Two rods side by side tilt a robot's wrist: one pulls while the other pushes. Each links two 5 mm pins whose centres are 74 mm apart, and turns on them through 60 degrees each way on dry plain bushes, 6 mm outside. Between the lever's face and the pin's head there is 3.2 mm of room. At the end of travel the force reaches 731 N, or twice that if play leaves one rod to carry everything. The place is indoors and partly open to view; 200 rods are needed a year.

A flat link is enough, because both pins are parallel and the load stays in its plane. It is laser-cut from 3 mm stainless 304, which fills the 3.2 mm gap with 0.2 mm of play and needs no coating. Tumbling takes off the burrs.

The eyes are the weak point. With a width of 9 mm and a 6 mm bore, (9 − 6) × 3 = 9 mm² remains. The normal load gives 731 / 9 = 81 MPa. One rod alone would see 162 MPa, still under the steel's yield of about 205 MPa.

In compression, the thin direction counts: π² × 193,000 × 20 / 74² is about 7 kN, so buckling is no concern.

A laser-cut hole is too rough and tapered for a pressed bush. Both eyes are therefore drilled and reamed in one jig, which also sets their 74 mm spacing alike on every rod, so that a pair shares the load.

The part in CadQuery (millimetres):

```python
"""Wrist rod."""

import cadquery as cq

WRIST_DRIVE = 74
ROD_W = 9
ROD_T = 3
ROD_PIN_D = 5
ROD_BUSH_D = ROD_PIN_D + 1

rod = (
    cq.Workplane("XY")
    .center(WRIST_DRIVE / 2, 0)
    .slot2D(WRIST_DRIVE + ROD_W, ROD_W)
    .extrude(ROD_T)
    .faces(">Z")
    .workplane(origin=(0, 0, ROD_T))
    .pushPoints([(0, 0), (WRIST_DRIVE, 0)])
    .hole(ROD_BUSH_D)
)

result = rod
```
